A classroom balancing robot needs a platform for its electronics, held between lower and upper M3 standoffs at (±60, ±27.5) mm from its centre; the upper ones have 6 mm studs that pass through it into the lower ones, and all are 5 mm across flats. Above it, on four 10 mm M3 posts at (±35, ±26.5), sits a 76 × 59 mm circuit board whose sensor module reaches out to x = -50, and at each end two motor leads must come up from below, already fitted with a plug of 5.1 × 3.3 mm section. The robot topples onto its long side, where this edge should touch the floor together with 65 mm wheels centred on the platform's depth, and 1,000 are needed a year.

Thickness comes first, because the studs are only 6 mm long: a 3 mm sheet leaves 3 mm to screw into the lower standoffs. Acrylic is enough for a light circuit board, and laser cutting makes the outline and all openings in one operation without a mould.

The sheet is 130 × 65 mm. Its depth matches the wheels, so the long edge and the tyres meet the floor together. Corners of 5 mm radius run concentric with the standoff holes and leave 3.4 mm round them.

A 20 × 4 mm slot lies across each end, centred at x = ±56.5. The width passes the 3.3 mm plug, so leads can be fitted with plugs beforehand. The slot's inner edge at 54.5 mm stays 4.5 mm clear of the overhanging sensor module, and 6.5 mm of sheet remains outside it. Two slots of the same size lie along the long edges. Holes are 3.2 mm for M3.

The model, in CadQuery:

```python
"""Middle deck."""

import cadquery as cq

SIDES = (-1, 1)
M3_CLEAR = 3.2
DECK_L, DECK_W, DECK_T, DECK_R, DECK_HOLE = 130, 65, 3, 5, M3_CLEAR
CORNER_X, CORNER_Y = DECK_L / 2 - DECK_R, DECK_W / 2 - DECK_R
SLOT_L, SLOT_W, SLOT_X, SLOT_Y = 20, 4, 56.5, 26.5
BOARD_HOLE_X = 35
BOARD_HOLE_Y = 26.5
CORNERS = [(i * CORNER_X, j * CORNER_Y) for i in SIDES for j in SIDES]
BOARD_HOLES = [(i * BOARD_HOLE_X, j * BOARD_HOLE_Y) for i in SIDES for j in SIDES]
END_SLOTS = [(s * SLOT_X, 0, 90) for s in SIDES]
EDGE_SLOTS = [(0, s * SLOT_Y, 0) for s in SIDES]
MIDDLE_DECK = (CORNERS + BOARD_HOLES, END_SLOTS + EDGE_SLOTS)


def deck(holes, slots):
    plate = (
        cq.Workplane("XY")
        .rect(DECK_L, DECK_W)
        .extrude(DECK_T)
        .edges("|Z")
        .fillet(DECK_R)
    )
    plate = plate.cut(
        cq.Workplane("XY").pushPoints(holes).circle(DECK_HOLE / 2).extrude(DECK_T)
    )
    for x, y, angle in slots:
        plate = plate.cut(
            cq.Workplane("XY")
            .center(x, y)
            .slot2D(SLOT_L, SLOT_W, angle)
            .extrude(DECK_T)
        )
    return plate


result = deck(*MIDDLE_DECK)
```
